A fixed metal divider separates the two sides of a ring-shaped air chamber. Design the soft seal that closes the gaps round it.
- Chamber: 48 mm outer radius, end walls at z = 0 and 39.5. A greased sleeve of 20.5 mm radius turns inside.
- Divider: 16° each side of the top; its metal stands at least 1.8 mm off every wall, with a flat face at y = 22.3 towards the sleeve. It floats on two 5 mm pins along z, in 5.1 mm holes at x = ±6.5, y = 39.
- Its holding features are 5 mm holes along z at y = 23.8 and 44.7, each open 4 mm wide to the edge, joined across each end by grooves 4 mm wide and 2 mm deep. A 3 mm hole in one flank leads to the inner 5 mm hole.
- At z = 19.5 the outer wall has a vee-shaped recess, 0.6 mm deep and 2.5 mm to each side.
- The sleeve carries a flared ring seal at each end, which fills the inner corners.
- Up to 8 bar from either side, with little drag; -10 to 60 °C.
- Quantity: 600 yearly.

Pressure comes from both sides and drag must stay low, so a solid squeezed strip is wrong. I use two thin lips in a vee, one for each direction, running as a closed loop round the divider. Each edge stands 0.35 mm beyond the wall when free. It bends aside lightly, and the air then lays the loaded lip on the wall.

The material is TPU of 90 Shore A, injection moulded straight onto the finished divider. It fills the 5 mm holes, whose 4 mm mouths lock it in, and the end grooves tie inner and outer strips together. Melt enters through the hole in the flank, so no gate mark lies on a sealing edge. The stub ends below the flank.

A small peak, 0.6 mm high, fills the recess at z = 19.5, which would otherwise leak past both lips. The inner corners are cut back to follow the sleeve's ring seals.

CAD program (build123d, mm):

```python
"""Divider seal."""

import math
from build123d import *

REAR_L = 26
POINT = 140  # drills
CHAMBER_R, SLEEVE_R, CHAMBER_L, REAR_WALL = 48, 20.5, 39.5, 4
JOINT_L = 2.5
JOINT_Z = REAR_L - JOINT_L - REAR_WALL
RAMP, RAMP_L = 0.6, 2.5  # the outer wall's recess: depth, and reach to each side
LIP_ROOM = 1.8
BLADE_W = 14
DIVIDER_HALF = 16  # degrees
VANE_R, DIVIDER_IN_R = CHAMBER_R - LIP_ROOM, SLEEVE_R + LIP_ROOM
BLADE_L = CHAMBER_L - 2 * LIP_ROOM
DOWEL_X = 6.5
DOWEL_Y = 39
DOWEL_HOLE = 5.1  # the divider floats on its pins
DOWELS = [(-DOWEL_X, DOWEL_Y), (DOWEL_X, DOWEL_Y)]
LIP_BEND = 0.35
LIP_VEE, LIP_EDGE, LIP_TIP, LIP_ROOT = (0, 1.5), (2.5, -LIP_BEND), (2.85, 0.05), (1.1, LIP_ROOM)
STRIP_W, STRIP_DEEP, BEAD_D, BEAD_IN = 4, 2, 5, 1.5  # their foot, in grooves and keyholes
FEED_D = 3
FEED_L = 6
FEED_IN = 3.2


def polar(r, angle):
    return r * math.sin(math.radians(angle)), r * math.cos(math.radians(angle))


def corners(section):
    """Each corner (r, z) or (r, z, chamfer) of a closed section, as its one or two points."""
    out = []
    for k, (r, z, *size) in enumerate(section):
        ends = [section[k - 1][:2], section[(k + 1) % len(section)][:2]] if size else []
        out.append([(r + (a - r) * size[0] / math.dist((a, b), (r, z)), z + (b - z) * size[0] / math.dist((a, b), (r, z))) for a, b in ends] or [(r, z)])
    return out


def half_section(section):
    """The sketch of a turned piece, to revolve about z."""
    with BuildSketch(Plane.XZ) as sketch:
        with BuildLine():
            Polyline(*[p for corner in corners(section) for p in corner], close=True)
        make_face()
    return sketch.sketch


def hole(*steps, pointed=False, mouth=0):
    """A stepped hole from z = 0 down: (diameter, depth) for each step, a drill's point and a chamfered mouth."""
    first = steps[0][0] / 2
    section, top = [(0, 1), (first + mouth, 1)] + [(first + mouth, 0)] * bool(mouth), None
    for d, depth in steps:
        section += [(d / 2, -mouth)] * bool(mouth) if top is None else [(d / 2, -top)]
        section.append((d / 2, -depth))
        top = depth
    section.append((0, -top - pointed * steps[-1][0] / 2 / math.tan(math.radians(POINT / 2))))
    with BuildPart() as cutter:
        revolve(half_section(list(dict.fromkeys(section))), axis=Axis.Z)  # a mouth may reach the first floor
    return cutter.part


DIVIDER_BEADS = [(0, DIVIDER_IN_R + BEAD_IN), (0, VANE_R - BEAD_IN)]
FOOT_Z = LIP_ROOM + STRIP_DEEP
VANE_FEED, DIVIDER_FEED = (Plane((0, y, CHAMBER_L / 2), x_dir=(0, 1, 0), z_dir=(1, 0, 0)) for y in (FEED_IN - VANE_R, DIVIDER_IN_R + FEED_IN))
ENDS = (Plane.XY.offset(LIP_ROOM), Plane.XY.offset(CHAMBER_L - FOOT_Z))


def sector(inner, outer, half):
    with BuildSketch() as outline:
        Polygon((0, 0), polar(2 * outer, half), polar(2 * outer, -half), align=None)
        Circle(outer, mode=Mode.INTERSECT)
        Circle(inner, mode=Mode.SUBTRACT)
    return outline.sketch


def beyond(start, end, share=0.05):
    """A point a little past the end of a line."""
    return tuple(b + (b - a) * share for a, b in zip(start, end))


def lip_path(corner, way):
    """The closed line that one corner of the lips follows round the divider; way is 1 here, and -1 only for a like seal on another part."""
    x, d = corner
    inner, outer = (math.sqrt(r ** 2 - LIP_EDGE[0] ** 2) for r in (SLEEVE_R, CHAMBER_R))
    cut = LIP_ROOM - d * (2 - math.sqrt(2))  # the inner corners follow the sleeve's ring seals
    near = [(inner + d + cut, CHAMBER_L - d), (inner + d, CHAMBER_L - d - cut), (inner + d, d + cut), (inner + d + cut, d)] if way > 0 else [(0, CHAMBER_L - d), (0, d)]
    far = [(outer - d, d), (outer - d, JOINT_Z - RAMP_L), (outer - d + RAMP, JOINT_Z), (outer - d, JOINT_Z + RAMP_L), (outer - d, CHAMBER_L - d)]  # a peak fills the outer wall's recess
    with BuildSketch(Plane.YZ.offset(x)) as path:
        with BuildLine():
            Polyline(*[(way * y, z) for y, z in near + far], close=True)
        make_face()
    return path.sketch


def twin_lips(way):
    """Both lips, on a web that the metal displaces."""
    with BuildPart() as lips:
        loft([lip_path(corner, way) for corner in (LIP_VEE, LIP_EDGE, beyond(LIP_EDGE, LIP_TIP))], ruled=True)
        loft([lip_path(corner, way) for corner in (beyond(LIP_TIP, LIP_ROOT, 0.2), beyond(LIP_ROOT, LIP_TIP))], ruled=True, mode=Mode.SUBTRACT)
        mirror(about=Plane.YZ)
    return lips.part


def divider_outline():
    with BuildSketch() as outline:
        add(sector(SLEEVE_R, VANE_R, DIVIDER_HALF))
        Rectangle(VANE_R, 2 * DIVIDER_IN_R, mode=Mode.SUBTRACT)  # flat towards the sleeve, so that the seal's mould can open
    return outline.sketch


def divider_blank():
    with BuildPart() as blank:
        with BuildSketch(ENDS[0]):
            add(divider_outline())
            with Locations(*DOWELS):
                Circle(DOWEL_HOLE / 2, mode=Mode.SUBTRACT)
        extrude(amount=BLADE_L)
    return blank.part


def make_divider():
    with BuildPart() as divider:
        add(divider_blank())
        with BuildSketch():
            with Locations(*DIVIDER_BEADS):
                Circle(BEAD_D / 2)
        extrude(amount=CHAMBER_L, mode=Mode.SUBTRACT)
        with BuildSketch(*ENDS):
            with Locations(DIVIDER_BEADS[0]):
                Rectangle(STRIP_W, math.dist(*DIVIDER_BEADS), align=(Align.CENTER, Align.MIN))
        extrude(amount=STRIP_DEEP, mode=Mode.SUBTRACT)
        with Locations(DIVIDER_FEED.offset(BLADE_W).location):
            add(hole((FEED_D, BLADE_W), pointed=True), mode=Mode.SUBTRACT)
    return divider.part


with BuildPart() as seal:
    add(twin_lips(1))
    add(divider_blank())
    with BuildSketch(DIVIDER_FEED.offset(FEED_L)):
        Circle(FEED_D / 2)
    extrude(amount=BLADE_W, mode=Mode.SUBTRACT)
    add(make_divider(), mode=Mode.SUBTRACT)

result = seal.part
```
